Job: hold the left end of a GPS tray's pivot behind a quadcopter's tail, and keep friction on it.

Everything is measured from the left tail standoff's axis and the top face of the plate it stands on; x outboard, y aft, mm. The standoff is 3.5 across. The plate is 2 thick and ends at y = 10.6. An M2 thread-forming screw, 7 long, comes up through it at (1.5, 7.6). The pivot is a bar 3.5 across that runs along x at y = 21.2, z = -0.8. The tray swings inboard of x = 1.2 and presses on your face there; the bar ends at x = 5, where a screw flange 4.8 across closes it. A plug housing hangs above, from z = 14.6.

Turning the tray takes about 0.05 N m, shared with the opposite side. Landings knock it on grit and wet grass. 1,000 a year.

The cheek must hold the pivot, yet give when the tray is knocked, so it is moulded in TPU.

It is held at two points. An eye, 6.2 mm across and 7 high, is stretched over the standoff: its bore is 3.2 mm on a 3.5 bar. The screw takes a 1.6 mm pilot, 5.8 mm deep; 5 mm of the screw enters it. The two points lie 7.7 mm apart, so a sideways knock on the tray can't turn the cheek round the standoff. The tray's drag turns about the pivot and tips the cheek instead; the screw holds it down on the plate.

From there an arm runs aft, 3.8 mm thick, between the tray's face at x = 1.2 and the bar's end at x = 5. The pivot lies below the plate's top face, so the arm drops behind the plate's edge to surround it. The pivot's bore is 3.3 mm and grips the bar by 0.1 mm a side. Both of these bores have lead-ins at their mouths.

The side walls taper by 1 degree both up and down from the plate's level, which sets the tool's parting there. Only round the arm's aft end, which is widest at z = -2.5, must the parting step down to that height. The pivot's bore lies across the draw and takes side cores, one from each face.

CAD program (CadQuery, mm):

```python
"""Left cheek."""

import cadquery as cq

DRAFT = 1
BOTTOM_T = 2
SOFT_PILOT = 1.6
SOFT_GRIP = 0.1
LEAD_IN = 0.3
STANDOFF_D = 3.5
TAIL_POST = (11.5, 70)
CHEEK_SCREW = (13, 77.6)
EYE_D, EYE_BORE = 6.2, STANDOFF_D - 3 * SOFT_GRIP  # the eyes are stretched over the standoffs
GPS_PIVOT = (91.2, 1.2)
CHEEK_PILOT_L = 5.8
CHEEK_SPAN, CHEEK_T, CHEEK_H = 25.4, 3.8, 7
PIVOT_BORE = STANDOFF_D - 2 * SOFT_GRIP
CHEEK_IN, CHEEK_Y, CHEEK_Z = CHEEK_SPAN / 2 - TAIL_POST[0], GPS_PIVOT[0] - TAIL_POST[1], GPS_PIVOT[1] - BOTTOM_T
CHEEK_OUT, CHEEK_PILOT = CHEEK_IN + CHEEK_T, (CHEEK_SCREW[0] - TAIL_POST[0], CHEEK_SCREW[1] - TAIL_POST[1])
CHEEK_PLAN = [(-EYE_D / 2, -EYE_D / 2, 3), (EYE_D / 2, -EYE_D / 2, 3), (3.5, 6, 1), (CHEEK_OUT, 8.5, 1), (CHEEK_OUT, 30, 0), (CHEEK_IN, 30, 0),
              (CHEEK_IN, 10.3, 0.5), (-1.6, 10.3, 1), (-1.6, 4.4, 2), (-EYE_D / 2, 1.6, 2)]
CHEEK_SIDE = [(-EYE_D, 0, 0), (CHEEK_Y - 4.8, 0, 1), (CHEEK_Y, CHEEK_Z - 4, 1), (CHEEK_Y + 3.4, CHEEK_Z - 4, 0.8), (CHEEK_Y + 4.6, CHEEK_Z - 1.8, 1),
              (CHEEK_Y + 2.3, 4.5, 2), (CHEEK_Y - 0.2, CHEEK_H, 1), (-EYE_D, CHEEK_H, 0)]


def profile(corners):
    """A sketch of corners with their radii."""
    points = [(x, y) for x, y, _ in corners]
    sketch = cq.Sketch().polygon(points + points[:1])
    for x, y, radius in corners:
        if radius:
            sketch = sketch.vertices(cq.NearestToPointSelector((x, y, 0))).fillet(radius).reset()
    return sketch


def eye(bore, length):
    """A bore down from z = 0, with a lead-in at both mouths."""
    r, mouth = bore / 2, bore / 2 + LEAD_IN
    return (
        cq.Workplane("XZ")
        .polyline([(0, 1), (mouth, 1), (mouth, 0), (r, -LEAD_IN),
                   (r, LEAD_IN - length), (mouth, -length), (mouth, -length - 1), (0, -length - 1)])
        .close()
        .revolve(360, (0, 0), (0, 1))
    )


hand = 1

# the plan narrows both ways from z = 0 and runs past the side view, which trims it
plan = (
    cq.Workplane("XY")
    .placeSketch(profile(CHEEK_PLAN))
    .extrude(CHEEK_H + 1, taper=DRAFT)
    .mirror("XY", union=True)
)
side = cq.Workplane("YZ").placeSketch(profile(CHEEK_SIDE)).extrude(2 * CHEEK_OUT, both=True)
pilot = cq.Workplane("XY").pushPoints([CHEEK_PILOT]).circle(SOFT_PILOT / 2).extrude(CHEEK_PILOT_L)

cheek = (
    plan.intersect(side)
    .cut(eye(EYE_BORE, CHEEK_H).translate((0, 0, CHEEK_H)))
    .cut(pilot)
    .cut(eye(PIVOT_BORE, CHEEK_T).rotate((0, 0, 0), (0, 1, 0), 90).translate((CHEEK_OUT, CHEEK_Y, CHEEK_Z)))
)
if hand < 0:
    cheek = cheek.mirror("YZ")

result = cheek
```
